- A robot vacuum's fan sits on top of its air duct. This part keeps air from leaking in between the two.
- Datum: the fan's axis. The duct's opening is 26 mm across, the fan's inlet 24 mm.
- The fan stands on three screwed feet, which hold its underside 1.6 mm above the duct. Their inner edges lie 36 mm from the axis.
- Flat sealing room on the duct: up to 54 mm across.
- Up to 12 kPa of suction inside; filtered air, and some warmth from the motor.
- The three screws are ST2.9 in plastic, so the part must not push hard. From the axis they stand at (33, -22), (-33, -22) and (29, 27) mm.
- One for each of 300,000 robots a year.

With the gap fixed by the feet, only thickness and width are open. A sheet of 2.5 mm is squeezed by 0.9, just over a third, which leaves something for feet and duct that aren't quite level.

The ring is 42 mm outside and 26 inside. The bore equals the duct's opening, so it doesn't narrow the way into the fan. The 8 mm of width is easy to place by hand and stays well clear of the feet.

The ring pushes back, and the screws have to hold that. Solid rubber, even only 2 mm thick, would be squeezed by 0.4, a fifth. In a soft grade of about 1.5 MPa, that gives 0.3 MPa on 855 mm², or 260 N, as long as the rubber can spread. The screws stand unevenly round the axis, and one of them takes 47% of that, or 120 N. Held by glue and friction, such a thin ring is up to six times stiffer, which makes 1.5 kN, and 700 N on that screw. A hard grade would more than triple this.

That is too much for an ST2.9 in plastic to hold for years, so the ring is soft closed-cell EPDM sponge, grade 2A1 of ASTM D1056. Squeezed by 0.9, sponge presses with about 0.05 MPa: 43 N in all, 20 N on the worst screw, and still four times the suction. The force is to be tested. EPDM bears the motor's warmth. A steel-rule die cuts ring and bore from sheet.

The part in CadQuery (millimetres):

```python
"""Fan cushion."""

import cadquery as cq

CUSHION = (42, 26, 2.5)  # closed-cell EPDM sponge, ASTM D1056 2A1, squeezed to 1.6; solid rubber would overload the fan's screws


result = (
    cq.Workplane("XY")
    .circle(CUSHION[0] / 2)
    .circle(CUSHION[1] / 2)
    .extrude(CUSHION[2])
)
```
